Design the replaceable seal between the disc, body and pipe flanges of a DN50 butterfly valve for water, mineral oil and air at 10 bar and -20 to 80 °C. Measured from the crossing of pipe and stem axes, the iron body has a 66 mm bore, a middle groove 70 mm across and 4 wide, and a recess 84.5 mm across and 5 deep in each of its faces, which lie 43 mm apart and are closed by flat flanges with no gasket. The disc is a 54 mm sphere at its rim with 22 mm hubs ending 25 mm from the centre, turning on a stem of 14 mm above and 10 mm below; 3,000 seats are needed a year.

NBR stands all three fluids at these temperatures, and compression moulding with side slides forms the outer channel and stem holes.

- The bore is 53 mm, so the disc squeezes it 0.5 mm a side. Past 4 mm from the middle it widens toward 57 mm, and away from the hubs the rim rubs only near shut.
- Raised flats 24.2 mm from the centre press 0.8 mm against the hub ends. The stem holes are 0.6 mm under size and grip the stem.
- A 70 mm rib and two lips lock the seat into the iron without glue, so it can be replaced.
- At 45.5 mm wide it stands 1.25 mm proud on each side. The flanges squeeze the 6.25 mm lips by 20 percent, which makes the gasket. Inside 65 mm the face steps back 1.8 mm or more, so the flange does not press there. The step and the gap round the lip take only about 0.9 of the 2.7 cm³ that the flange displaces on each side. The other 1.8 cm³ swells into the bore, mostly near the mouth, where away from the hubs, from 10 mm off the middle outward, the seat stands at least 2 mm clear of the disc's sweep. Any that reaches the middle or the hub flats adds to the disc's squeeze and turning torque.

The model, in CadQuery:

```python
"""Seat, from the crossing of the axes: pipe along Z, stem along Y with its upper, 14 mm end toward +Y."""

import cadquery as cq

FACE_TO_FACE = 43  # EN 558 series 20, DN50
BODY_BORE = 66
RECESS_DEPTH = 5
RIB_D, RIB_W = 70, 4  # keys the seat into the body
SEAT_BORE, SEAT_MOUTH, SEAT_STEP, SEAT_D, SEAT_W = 53, 57, 65, 84, 45.5
SEAT_FLAT, SEAT_GRIP = 24.2, 0.6
HUB_D = 22
STEM_D = 14
PIVOT_D = 10

face, lip = SEAT_W / 2, FACE_TO_FACE / 2 - RECESS_DEPTH
profile = (
    cq.Sketch()
    .polygon([
        (SEAT_BORE / 2, 0), (RIB_D / 2, 0), (RIB_D / 2, RIB_W / 2), (BODY_BORE / 2, RIB_W / 2),
        (BODY_BORE / 2, lip), (SEAT_D / 2, lip), (SEAT_D / 2, face), (SEAT_STEP / 2, face),
        (SEAT_STEP / 2 - 0.2, face - 1.8), (SEAT_MOUTH / 2, face - 2.3), (SEAT_BORE / 2, 4),
        (SEAT_BORE / 2, 0),
    ])
    .vertices(cq.selectors.BoxSelector((0, lip + 1, -1), (SEAT_D, face + 1, 1)))
    .fillet(0.8)
    .reset()
)
seat = (
    cq.Workplane("XZ")
    .placeSketch(profile)
    .revolve(360, (0, 0, 0), (0, 1, 0))
    .mirror("XY", union=True)
)
for side, d in (("ZX", STEM_D), ("XZ", PIVOT_D)):  # flats that seal on the disc's hub
    flat = cq.Workplane(side).workplane(offset=SEAT_FLAT)
    hub = cq.Solid.makeCone(HUB_D / 2 + 1, HUB_D / 2 + 4, 5, flat.plane.origin, flat.plane.zDir)
    bore = flat.circle((d - SEAT_GRIP) / 2).extrude(RIB_D / 2)
    seat = seat.union(cq.Workplane(obj=hub)).cut(bore)

result = seat
```
